- Joins tyre, brake drum and bearings in a scooter's front wheel, and closes the tyre's air chamber. Datum: the axis and the tyre's middle plane (z = 0), + away from the brake.
- Tyre beads: seats 165.1 mm across at z ±21.5, tapering 5° inward to z ±14.5. Loose bore 163.1 mm. The sidewall starts at 177 mm across.
- Reflector on each side: 163.4 to 172.4 mm across, at z ±25.
- Two bearings, 28 mm outside: z +26 to +34 and −14 to −6.
- Steel drum ring: 85 mm outside, knurled to key into the casting, z −16 to +10; bored to 80 mm after casting. Inside it, up to z +8, the brake needs all room beyond 20 mm from the axis.
- Snap-in valve: 8.8 mm hole in a 4 mm wall, filled from the + side.
- Loads: 1,472 N radial; or 981 N with 490 N sideways at 127.5 mm radius; 3.8 bar; 50 N·m braking at 120 °C.
- Rain, salt.
- Yearly need: 200,000.

Rim, spokes, hub and bearing tube are one die casting in aluminium A380, since any joint in the rim would be a leak path. It is cast round the drum ring, turned on the seats and powder coated.

The well's bottom radius is 67.2 mm. With the 88 mm flange radius that makes 155.2 mm, so a 163.1 mm bead can drop in on one side and pass the flange on the other. Humps 165.8 mm across hold a soft tyre. The well is an undercut, so four slides form the rim.

Walls are mostly 3 to 4 mm. Slots split the seven spokes into legs 3.6 mm thick at the middle plane, which avoids thick, porous metal. Seven ribs behind the spokes tie the bearing tube to the hub's face; their swept feet stay inside the brake's 20 mm limit.

Bearing seats are 27.975 mm, against shoulders 32 mm apart. At 120 °C the aluminium seat outgrows the steel ring by 0.027 mm, which uses up the 0.025 mm press. Both outer rings therefore go in with a retaining compound that stands this heat, or they would creep round in their seats. The seats are kept free of powder coat and grease for it. The valve hole leans 27° through a flat pad 4 mm thick, chamfered on both sides.

The part in build123d (millimetres):

```python
"""Wheel body."""

from math import hypot, radians, tan
from build123d import *

SEAT_R, SEAT_TAPER = 165.1 / 2, 5  # 6.5 inch bead seat
FLANGE_R, FLANGE_Z, FLANGE_T = 88, 25, 3.5
HEEL_Z, HEEL_RADIUS = FLANGE_Z - FLANGE_T, 2
TOE_Z, HUMP_R, HUMP_Z, HUMP_W = 14.5, 82.9, 13.2, 1.2  # the hump's crest stands 1 over the seat's inner edge, and keeps a soft tyre on its seat
TOE_R = SEAT_R - (HEEL_Z - TOE_Z) * tan(radians(SEAT_TAPER))
DISH_R, DISH_Z, RIM_R, RIM_Z = 78.3, 16.3, 63.5, 5
WELL_R, WELL_Z, WELL_TOP = 67.2, 2.6, (79, 11.6)  # wide enough to put the valve in
HUB_R, HUB_Z, FACE_R, FACE_Z, CROWN_Z, MOUTH_Z = 46.3, 10, 43, 23.5, 29.5, -16
BOSS_R, BOSS_Z, BOSS_EDGE = 17, 34, 0.4
HUB_WALL, TUBE_Z, SHOULDER_R = 3.5, -14, 12.7
DRUM_D, LINER_D, LINER_L, LINER_EDGE = 80, 85, 26, 1  # drum for an 80 mm shoe brake
LINER_TOP = MOUTH_Z + LINER_L
DRUM_STOCK = 0.5
DRUM_RUN_OUT = 0.5
RIB_T, RIB_Z, FIRST_RIB = 2, 13, -82.5  # the draft thickens each rib from its foot to the hub's wall
RIB_FOOT_R, RIB_FOOT_Z, RIB_KNEE_R, RIB_SWEEP = 15, 4, 22, 8  # its edge sweeps down onto the bearing tube, clear of the brake's shoes
SPOKES, OFFSET, FIRST_SPOKE = 7, 15.4, -102.5
SPOKE_W, SLOT_W, SLOT_X, SLOT_L, DRAFT = 16.4, 9.2, 60.2, 26.6, 2
SPOKE_ROOT, SPOKE_END, FLARE = (41, 3.8), (80.3, 18.7), 9
BEARING_D = 28
BEARING_W = 8
SEAT_D = BEARING_D - 0.025  # P6: the outer rings turn under the load and the brake warms the hub; C3 bearings keep their play in it, and retaining compound holds the rings when the heat has used up the press
UPPER_SEAT_Z, LOWER_SEAT_Z = BOSS_Z - BEARING_W, TUBE_Z + BEARING_W  # the hub's shoulders, 32 (0/-0.03) apart; the axle's collar between the inner rings is 32 (+0.03/0) long
WAIST_Z = (UPPER_SEAT_Z + LOWER_SEAT_Z) / 2  # where the bore's two cores meet
VALVE_R, VALVE_Z, VALVE_TILT = 72, 11.5, 27
HOLE_D, HOLE_LEAD, HOLE_EDGE, PAD_D, PAD_T = 8.8, 0.5, 0.3, 12, 4  # rim hole for an 8.8 mm snap-in valve: a lead-in on the tyre's side, a broken edge outside
VALVE = Pos(0, VALVE_R, VALVE_Z) * Rot(VALVE_TILT, 0, 0)


def section(rows):
    """The closed outline through the rows, in the plane of the axis."""
    with BuildSketch(Plane.XZ) as sketch:
        with BuildLine():
            FilletPolyline([row[:2] for row in rows], radius=[row[2] if len(row) > 2 else 0 for row in rows], close=True)
        make_face()
    return sketch.sketch


def turned(rows):
    with BuildPart() as piece:
        revolve(section(rows), Axis.Z)
    return piece.part


BEAD_SEAT = [(FLANGE_R, FLANGE_Z, 0.8), (FLANGE_R, HEEL_Z, 1.5), (SEAT_R, HEEL_Z, HEEL_RADIUS), (TOE_R, TOE_Z, HEEL_RADIUS),
             (HUMP_R, HUMP_Z, 0.8), (HUMP_R, HUMP_Z - HUMP_W, 1)]
BEARING_BORE = [(SEAT_D / 2 + 0.3, BOSS_Z), (SEAT_D / 2, BOSS_Z - 0.5), (SEAT_D / 2, UPPER_SEAT_Z), (SHOULDER_R, UPPER_SEAT_Z),
                (SHOULDER_R - 0.7, WAIST_Z), (SHOULDER_R, LOWER_SEAT_Z), (SEAT_D / 2, LOWER_SEAT_Z), (SEAT_D / 2, TUBE_Z + 0.5), (SEAT_D / 2 + 0.3, TUBE_Z)]


def spoke_star():
    """The upper half of the slotted spokes, which rise from the hub to the rim."""
    with BuildPart() as star:
        with BuildSketch() as plan:
            Circle(HUB_R - 1.2)
            with PolarLocations(0, SPOKES, FIRST_SPOKE), Locations((SLOT_X, OFFSET)):
                Rectangle(2 * SLOT_L, SPOKE_W)
            fillet(plan.vertices().filter_by(lambda v: hypot(v.X, v.Y) < HUB_R), FLARE)
            with PolarLocations(0, SPOKES, FIRST_SPOKE), Locations((SLOT_X, OFFSET)):
                SlotOverall(SLOT_L, SLOT_W, mode=Mode.SUBTRACT)
        extrude(amount=HEEL_Z, taper=DRAFT)
        in_rim = [(SPOKE_END[0], DISH_Z - 2), (RIM_R + 1.5, WELL_Z), (RIM_R + 1.5, 0)]
        revolve(section([(SPOKE_ROOT[0], 0), SPOKE_ROOT, SPOKE_END, *in_rim]), Axis.Z, mode=Mode.INTERSECT)
        top = star.faces().filter_by(GeomType.CONE).sort_by(SortBy.AREA)[-1]
        fillet(top.edges().filter_by(lambda e: e.geom_type not in (GeomType.LINE, GeomType.CIRCLE)), 0.7)
    return star.part


def drum_room():
    """The hollow round the bearing tube, with the drum ring's place (its knurl is drawn smooth) and a rib behind each spoke."""
    with BuildPart() as room:
        revolve(section([(BOSS_R, MOUTH_Z), (BOSS_R, TUBE_Z), (BOSS_R + 0.7, CROWN_Z - HUB_WALL, 2), (DRUM_D / 2 - 1, FACE_Z - HUB_WALL + 1, 2),
                         (DRUM_D / 2 - DRUM_STOCK, LINER_TOP), (LINER_D / 2, LINER_TOP, LINER_EDGE), (LINER_D / 2, MOUTH_Z)]), Axis.Z)
        with BuildPart(mode=Mode.PRIVATE) as rib:
            with BuildSketch(Plane.XY.offset(RIB_FOOT_Z)):
                with Locations((DRUM_D / 3, 0)):
                    Rectangle(DRUM_D / 2, RIB_T)
            extrude(amount=BOSS_Z - RIB_FOOT_Z, taper=-DRAFT)
            under = section([(RIB_FOOT_R, RIB_FOOT_Z), (RIB_KNEE_R, RIB_Z, RIB_SWEEP), (DRUM_D, RIB_Z), (DRUM_D, RIB_FOOT_Z)])
            extrude(under, RIB_T, both=True, mode=Mode.SUBTRACT)
            fillet(rib.edges(Select.NEW).filter_by(lambda e: abs(e.center().Y) > RIB_T / 4), 0.8)
        with PolarLocations(0, SPOKES, FIRST_RIB):
            add(rib.part, mode=Mode.SUBTRACT)
        fillet(room.edges(Select.NEW), 1)
    return room.part


def wheel_blank():
    """The body without the valve's hole and the drum's run-out."""
    slope = tan(radians(DRAFT))
    hub_r = HUB_R - HUB_Z * slope
    with BuildPart() as body:
        revolve(section([(RIM_R - RIM_Z * slope, 0), (RIM_R, RIM_Z, 1.5), (DISH_R, DISH_Z, 1.5), (DISH_R + 0.4, FLANGE_Z, 2.5),
                         *BEAD_SEAT, (*WELL_TOP, 2), (WELL_R, WELL_Z, 2.5), (WELL_R, 0)]), Axis.Z)
        revolve(section([(0, 0), (HUB_R, 0), (hub_r, HUB_Z), (0, HUB_Z)]), Axis.Z)
        add(spoke_star())
        fillet(body.edges(Select.NEW).filter_by(lambda e: e.center().Z > 0.1), 1.2)
        mirror(about=Plane.XY)
        revolve(section([(0, BOSS_Z), (BOSS_R - BOSS_EDGE, BOSS_Z), (BOSS_R, BOSS_Z - BOSS_EDGE), (BOSS_R + 0.2, CROWN_Z, 1.5), (FACE_R, FACE_Z, 1.5),
                         (hub_r, HUB_Z), (hub_r, -HUB_Z), (hub_r - 0.3, MOUTH_Z, 0.8), (0, MOUTH_Z)]), Axis.Z)
        add(drum_room(), mode=Mode.SUBTRACT)
        revolve(section([(0, BOSS_Z), *BEARING_BORE, (BOSS_R, TUBE_Z), (BOSS_R, MOUTH_Z), (0, MOUTH_Z)]), Axis.Z, mode=Mode.SUBTRACT)
        # The valve's pad: two flats that blend into the rim's slope
        pad, blend = PAD_D / 2, PAD_D / 2 + 3
        add(VALVE * turned([(0, 0), (pad, 0), (blend, -PAD_T / 2), (pad, -PAD_T), (0, -PAD_T)]))
        for z, way in ((0, 1), (-PAD_T, -1)):
            add(VALVE * turned([(0, z), (pad, z), (pad + 1.5, z + 2 * way), (0, z + 2 * way)]), mode=Mode.SUBTRACT)
    return body.part


def ring(outside, inside, height):
    with BuildPart() as piece:
        with BuildSketch():
            Circle(outside / 2)
            Circle(inside / 2, mode=Mode.SUBTRACT)
        extrude(amount=height)
    return piece.part


r = HOLE_D / 2
with BuildPart() as body:
    add(wheel_blank())
    add(Pos(0, 0, LINER_TOP) * ring(DRUM_D, DRUM_D - 4 * DRUM_STOCK, DRUM_RUN_OUT), mode=Mode.SUBTRACT)
    add(VALVE * turned([(0, 0), (r + HOLE_EDGE, 0), (r, -HOLE_EDGE), (r, HOLE_LEAD - PAD_T), (r + HOLE_LEAD, -PAD_T), (0, -PAD_T)]), mode=Mode.SUBTRACT)

result = body.part
```
